Thirty of these a year keep drive pinions on their gearbox shafts. The pinion slides on a keyed 32 mm shaft, and its keyway reaches 19.3 mm from the axis. The shaft ends 0.5 mm below the pinion's outer face, which is the datum, and has an M12 thread in its centre. A cap screw with an 18 mm head holds this part against the pinion. The teeth are straight and give no steady thrust; their roots lie 41 mm from the axis. Oil and fine dust are present.

The part has to bridge from a small screw head to the pinion's face, outside the shaft. A plain turned disc does that. C45 is harder than mild steel under the screw head.

The outside diameter is 44 mm, so it bears on a ring 6 mm wide around the 32 mm bore. It also covers the keyway by 2.7 mm, which keeps the key in. The teeth stay well clear. The hole is 13.5 mm, the normal clearance for M12. Because the shaft stops 0.5 mm short, the flat inner face meets the pinion first and clamps it. The disc is 6 mm thick, with a 1 mm chamfer on the outer edge. It is made in one chucking and parted off.

The part in FreeCAD (millimetres):

```python
"""Pinion washer."""

import FreeCAD as App
import Part
from FreeCAD import Vector

WASHER = 6
CLEARANCE = {3: 3.4, 4: 4.5, 5: 5.5, 6: 6.6, 8: 9, 10: 11, 12: 13.5, 14: 15.5, 16: 17.5, 18: 20, 20: 22}  # ISO 273 medium


def lathe_outline(*points):
    """Half the section of a turned piece, from diameters and heights."""
    corners = [Vector(d / 2, 0, z) for d, z in points]
    return Part.Face(Part.makePolygon(corners + corners[:1]))


section = lathe_outline((CLEARANCE[12], 0), (44, 0), (44, WASHER - 1), (42, WASHER), (CLEARANCE[12], WASHER))
part = section.revolve(Vector(0, 0, 0), Vector(0, 0, 1), 360)

result = part
Part.show(result)
```
